- Carries the live and neutral parts of a 200 A meter socket inside its steel box, and bonds the neutral to the box. 60,000 a year.
- Datum: the meter's axis on the front face of the box's back; x across, y up, z forward.
- Box: painted, with four bare zinc-plated M6 studs at (±68, ±13). Wall screws sit in 23 mm recesses at (±96, 0) and must stay reachable.
- Seat for the parts below: z 8.5. Their M6 screws come from the front and reach up to 7.5 mm behind it.
- Two insulating blocks: screws at (±36.5, ±10); keys 2 wide, 12 high and 3 deep at (±23.5, ±36).
- Neutral connector: screw at (0, 0), 5.3 mm holes at (0, ±38).
- Earth lug: screw at (21, -81).
- Two meter supports: feet on the box studs, uprights at x ±79.5 to ±81.5, 167 N each.
- Tightening a terminal twists a block or the neutral with 28 N m. The meter goes in with up to 450 N.
- Damp air, -30 to 55 °C.

Screws that reach 7.5 mm behind the seat rule out a flat plate on the box's back. A hat section, 8.5 mm high, leaves the longest one 1.0 mm. It is 1.5 mm galvanised DX51D from a progressive die, left unpainted so that the zinc makes the earth contact. The flanges lie on the box's paint, so the bond runs from their upper faces through the supports' feet, washers and nuts to the studs.

- **Threads:** 1.5 mm sheet would hold only one and a half turns of M6, and nobody can reach a loose nut behind it once it is in the box. Six 8.7 mm holes therefore take clinch nuts.
- **Key slots:** 2.5 x 12.5 mm, with 0.25 play all round. If the keys alone hold a block, each takes 28 / 0.072 = 390 N.
- **Neutral's pegs:** two 5 mm half shears, 0.9 high and 76 mm apart. Each takes 28 / 0.076 = 370 N, so the neutral doesn't turn on its one screw.
- **Flanges:** they run out to x ±82, just past the supports' uprights, so the meter's push goes straight into the box. The wall screws' recesses start 2.5 mm further out.
- **Top:** 110 x 180 mm, long enough to hold the earth lug's nut.

The part in CadQuery (millimetres):

```python
"""Base bracket. The underside of its top lies on z = 0."""

import cadquery as cq

T, R = 1.5, 1.5                       # sheet, inner bend radius
M6_CLEAR = 6.6
CLINCH_HOLE = 8.7
JAW_X = 73 / 2
JAW_Y = 36
DOWEL_D = 5
DOWEL_H = 0.9
DOWELS = [(0, -38), (0, 38)]
EARTH_AT = (21, -81)
BRACKET_W, BRACKET_L, BRACKET_H, BRACKET_TOP_W = 164, 180, 8.5, 110
STUDS = [(x, y) for x in (-68, 68) for y in (-13, 13)]
WELL_WALL = 2
FIXINGS = [(0, -10), (0, 10)]
KEY_L = 12
KEY_X = -13
KEY_PLAY = 0.25


def both_sides(half):
    return [(-x, y) for x, y in reversed(half)] + half


def along(*corners):
    """Picks the bend edges that run through these (x, z) corners, on both sides."""
    def picks(edge):
        c = edge.Center()
        return any(abs(abs(c.x) - x) < 0.01 and abs(c.z - z) < 0.01 for x, z in corners)
    return picks


CLINCH_NUTS = [*[(s * (JAW_X + x), y) for s in (-1, 1) for x, y in FIXINGS], (0, 0), EARTH_AT]
KEY_SLOTS = [(s * (JAW_X + KEY_X), y) for s in (-1, 1) for y in (-JAW_Y, JAW_Y)]

# right half of the section: lower and upper skin of the sheet
LOWER = [(BRACKET_TOP_W / 2 - T, 0), (BRACKET_TOP_W / 2 - T, T - BRACKET_H), (BRACKET_W / 2, T - BRACKET_H)]
UPPER = [(BRACKET_TOP_W / 2, T), (BRACKET_TOP_W / 2, 2 * T - BRACKET_H), (BRACKET_W / 2, 2 * T - BRACKET_H)]

bracket = (
    cq.Workplane("XZ")
    .polyline(both_sides(LOWER) + both_sides(UPPER)[::-1])
    .close()
    .extrude(BRACKET_L / 2, both=True)
)
bracket = bracket.edges("|Y").filter(along(LOWER[0], UPPER[1])).fillet(R)
bracket = bracket.edges("|Y").filter(along(UPPER[0], LOWER[1])).fillet(R + T)

# holes and key slots, from the top face
bracket = (
    bracket.copyWorkplane(cq.Workplane("XY", origin=(0, 0, T)))
    .pushPoints(CLINCH_NUTS)
    .hole(CLINCH_HOLE)
    .pushPoints(STUDS)
    .hole(M6_CLEAR)
    .pushPoints(KEY_SLOTS)
    .rect(WELL_WALL + 2 * KEY_PLAY, KEY_L + 2 * KEY_PLAY)
    .cutBlind(-2 * T)
)

# half-sheared dowels: raised on top, sunk from below
bracket = (
    bracket.copyWorkplane(cq.Workplane("XY", origin=(0, 0, T)))
    .pushPoints(DOWELS)
    .circle(DOWEL_D / 2)
    .extrude(DOWEL_H)
    .copyWorkplane(cq.Workplane("XY"))
    .pushPoints(DOWELS)
    .circle(DOWEL_D / 2)
    .cutBlind(DOWEL_H)
)

result = bracket
```
